One gear design serves two axes of a robot, sliding an arm and lifting a stage, and the lift is the harder job, with up to 1286 N at the teeth. On each axis it sits on a 16 mm reducer shaft, 32 mm long from its shoulder, with a 5 mm key from 3.5 to 28.5 mm; the 18 mm wide rack, module 1.5 and 20 degrees, has its pitch line 22.5 mm from the axis and lies from 16 to 34 mm off the shoulder on the arm and from 15 to 33 mm on the lift, where the moving part's face follows. Reducer and gear go in together through a 50 mm bore, the mesh runs open in oily dust, and the yearly need is 600.

Sharing one gear doubles the batch, so it has to fit the tighter of the two places. On the lift, the moving stage's face is 33 mm from the shoulder. The gear ends at 32 mm, which leaves 1 mm there and 2 mm on the arm.

Thirty teeth of module 1.5 give the 22.5 mm pitch radius. The tip circle is 48 mm and clears the 50 mm bore by 1 mm all round.

The teeth are 18 mm wide, and 17 mm of that meets the lift's rack. The root stress is 1286 / (17 × 1.5 × 0.36) = 140 MPa, so C45 is enough. It is turned, broached and hobbed, then induction hardened against wear, and the bore is ground.

The hub, 30 mm across and 14 mm long, lies beside the rack. It holds an M5 set screw in 7 mm of wall, a quarter turn from the keyway.

The model, in FreeCAD:

```python
"""Arm pinion. z = 0 is its free end, with the teeth; the hub meets the shaft's shoulder at z = 32."""

import math
import FreeCAD as App
import Part
from FreeCAD import Vector

X, Y, Z = Vector(1, 0, 0), Vector(0, 1, 0), Vector(0, 0, 1)
BOTH = (-1, 1)

module, teeth, width, hub_d, hub_l, bore, key = 1.5, 30, 18, 30, 14, 16, 5
BACKLASH = 0.08

pitch_radius = module * teeth / 2
tooth_pitch = math.pi * module
keyway_top = (bore + key) / 2 - 0.2  # DIN 6885


def tooth_outline():
    """Involute teeth of 20 degrees, the first on +x."""
    r, angle = pitch_radius, math.radians(20)
    base, root, tip = r * math.cos(angle), r - 1.25 * module, r + module

    def involute(a):
        return math.tan(a) - a

    def half(at):
        return (tooth_pitch / 2 - BACKLASH) / (2 * r) + involute(angle) - involute(math.acos(min(base / at, 1)))

    def polar(at, a):
        return Vector(at * math.cos(a), at * math.sin(a), 0)

    radii = [base + (tip - base) * f for f in (0, 0.1, 0.3, 0.6, 1)]
    step = 2 * math.pi / teeth
    edges = []
    for k in range(teeth):
        mid = k * step
        for s in BOTH:
            flank = Part.BSplineCurve()
            flank.interpolate([polar(at, mid + s * half(at)) for at in radii])
            edges.append(flank.toShape())
            edges.append(Part.LineSegment(polar(root, mid + s * half(base)), polar(base, mid + s * half(base))).toShape())
        edges.append(Part.Arc(*[polar(tip, mid + i * half(tip)) for i in (-1, 0, 1)]).toShape())
        edges.append(Part.Arc(polar(root, mid + half(base)), polar(root, mid + step / 2), polar(root, mid + step - half(base))).toShape())
    return Part.Face(Part.Wire(Part.sortEdges(edges)[0]))


set_screw_z = width + hub_l / 2

r, hub, top = bore / 2, hub_d / 2, width + hub_l

wheel = tooth_outline().extrude(Z * width)
wheel = wheel.multiFuse([
    Part.makeCylinder(hub, hub_l - 0.5, Vector(0, 0, width)),
    Part.makeCone(hub, hub - 0.5, 0.5, Vector(0, 0, top - 0.5)),
]).removeSplitter()

# Bore with its chamfer, keyway and set screw hole
wheel = wheel.cut(Part.makeCylinder(r, top))
wheel = wheel.cut(Part.makeCone(r, r + 0.5, 0.5, Vector(0, 0, top - 0.5)))
wheel = wheel.cut(Part.makeBox(keyway_top, key, top, Vector(0, -key / 2, 0)))
wheel = wheel.cut(Part.makeCylinder(5 / 2, hub + 1, Vector(0, 0, set_screw_z), Y))

result = wheel.removeSplitter()
Part.show(result)
```
